- Links two thin stays to the lower side rail of a drone's landing gear, so that the side resists fore-and-aft loads.
- Datum: top of the rail at mid-length, x along the rail, y up the side's plane.
- Rail: 40 mm round tube, its top free for |x| < 400. On the side with the steep stays, a 60 mm webbing strap loops round it at x = -198 and runs up 20 mm either side of the side's plane.
- Stays: 12 mm tubes, one to each side. They start near x = ±28, y = 155 and lie within 2° of the side's plane.
- On one side of the craft they rise at about 48° to the rail, on the other at about 31°. The same piece should serve both.
- Load if the stays alone took a drifting touchdown: 1,400 N in each steep stay or 1,100 N in each shallow one, one pulling while the other pushes.
- Outdoors, with mud.
- Volume: 60 a year.

All the forces lie in one plane, so a flat plate will do: 3 mm 6061, laser cut, then welded and heat treated with the landing gear.

Either pair of stays, one pulling and one pushing, gives about 1,890 N along the rail, acting 155 mm above it. A narrow post would turn that into high stress at its weld. I make an arch instead, 400 mm over its two feet, each 62 mm long. The couple then reaches the rail as 700 to 800 N up at one foot and down at the other.

The worst bending is at the arch's knee, about 47 N m. The limb is 49 mm wide there, so the stress is near 40 MPa. The middle is cut away because it would carry little.

Each shoulder has a slanted edge 24 mm long as the seat for a 12 mm stay. It faces 42° to the rail, between the two stay angles, so one outline suits both sides and the stays' ends take up the difference.

A stay that only butts on the plate is too weakly held. Its 1.5 mm wall meets the 3 mm edge in two patches of about 4.5 mm² each, which is some 150 MPa at 1,400 N, before any allowance for the weld. So I ask the stays' designer to make each stay 15 mm longer at this end, with a slot 3.6 mm wide and 18 mm deep that straddles the plate. The plate goes 15 mm into it, and over that depth a stay's lean of up to 2° takes 0.5 mm. Of the other 3 mm, the seat's slant takes up to 1.1 mm, and 1.2 mm lets the stay be pushed in while its upper end, cut to fit round a tube, passes that tube. The stays go onto the yoke first, and all three then come in from the side. Four 15 mm seams with a 1 mm throat carry the load at under 25 MPa. The yoke's shoulders suit this: they leave nearly 6 mm of plate beside each stay for the seams.

The part in CadQuery (millimetres):

```python
"""Stay yoke. One face lies at z = 0; in place, the middle of its thickness lies in the side's plane."""

import cadquery as cq

STAY_YOKE_T, STAY_YOKE_FOOT, STAY_YOKE_LIMB, STAY_YOKE_KNEE, STAY_YOKE_H, STAY_YOKE_HEAD = 3, 200, 62, 110, 160, 44


def stay_yoke_outline():
    """An arch on two feet; the last two corners of its right half are the seat of a stay, whose slotted end straddles the plate."""
    shoulder = STAY_YOKE_HEAD / 2
    half = [(0, STAY_YOKE_H - 48), (STAY_YOKE_KNEE - 40, STAY_YOKE_H - 66), (STAY_YOKE_FOOT - STAY_YOKE_LIMB, 0), (STAY_YOKE_FOOT, 0),
            (STAY_YOKE_KNEE, STAY_YOKE_H - 38), (shoulder + 14, STAY_YOKE_H - 14), (shoulder - 2, STAY_YOKE_H + 4)]
    return half + [(-x, y) for x, y in reversed(half[1:])]


result = cq.Workplane("XY").polyline(stay_yoke_outline()).close().extrude(STAY_YOKE_T)
```
